The plastic housing of a bench mixer overhangs its steel base plate at the front, and the overhang is open underneath; this part closes the opening, so that a hand reaching under the nose meets neither wiring nor a sharp edge. Measured from the top front edge of the plate, the inner face of the nose's wall stands 25 mm forward and its lower edge 13.5 mm up, the side walls are 415 mm apart at the plate, and the plate's top is free for 11 mm behind the edge and may be drilled. The part bears only the push of a hand, is wiped with ethanol, and is made 2,000 times a year.

A strip that spans 412 mm and only has to resist a hand suits 1 mm DC01 sheet, laser cut, bent and painted white. A moulding of this length would need a large tool of its own.

The section has three legs. A flat flange lies 10.5 mm deep on the plate, held by three M4 screws 150 mm apart. From there a 23 mm leg rises forwards at 34° to the nose. The front edge then turns up 7 mm and stands about 1 mm behind the nose's wall.

That lip matters most: the cut edge ends inside the housing, so along the front fingers touch only a rounded bend. It also stiffens the long free edge and overlaps the wall by about 6 mm, which hides the gap. Both bends have an inner radius of 1 mm, equal to the sheet. The length leaves 1.5 mm at each end beside the plate, and less higher up, where the walls lean in. At these gaps a finger can still touch the cut ends of the sloping leg, and square corners would be sharp there. The lower corners of both ends are therefore rounded by 0.3 mm, from the flange round both bends to the top of the lip. This is done on the flat blank, before bending and painting.

The part in build123d (millimetres):

```python
"""Apron. Z = 0 is the top of the base plate, whose front edge lies at Y = -125; forwards is -Y."""

from build123d import *

APRON_L, APRON_T, APRON_R, APRON_ANGLE, APRON_Y, APRON_FLANGE, APRON_LEG = 412, 1, 1, 34, -130, 15.5, 23  # under the nose
APRON_LIP = 7
APRON_EDGE = 0.3  # radius on the lower corners of the cut ends, which fingers can touch
APRON_SCREWS = [(x, -119.5) for x in (-150, 0, 150)]
CLEAR = {3: 3.4, 4: 4.5, 5: 5.5, 8: 9, 12: 13.5}  # clearance holes

with BuildPart() as apron:
    with BuildSketch(Plane.YZ) as section:
        knee = Vector(APRON_Y, 0) + Vector(-APRON_LEG, 0).rotate(Axis.Z, -APRON_ANGLE)
        with Locations((APRON_Y, 0)):
            Rectangle(APRON_FLANGE, APRON_T, align=Align.MIN)
            Rectangle(APRON_LEG, APRON_T, rotation=-APRON_ANGLE, align=(Align.MAX, Align.MIN))
        with Locations(knee):
            Rectangle(APRON_T, APRON_LIP, align=Align.MIN)
        for corner, radius in (((APRON_Y, 0), APRON_R + APRON_T), ((APRON_Y, APRON_T), APRON_R), (knee, APRON_R + APRON_T), (knee + Vector(APRON_T, APRON_T), APRON_R)):
            fillet(section.vertices().sort_by_distance(corner)[0], radius)
    extrude(amount=APRON_L / 2, both=True)
    fillet([end.edges().sort_by(Axis.Z)[0] for end in apron.faces().filter_by(Plane.YZ)], APRON_EDGE)  # runs on from the flange round both bends
    with Locations(*APRON_SCREWS):
        Hole(CLEAR[4] / 2)

result = apron.part
```
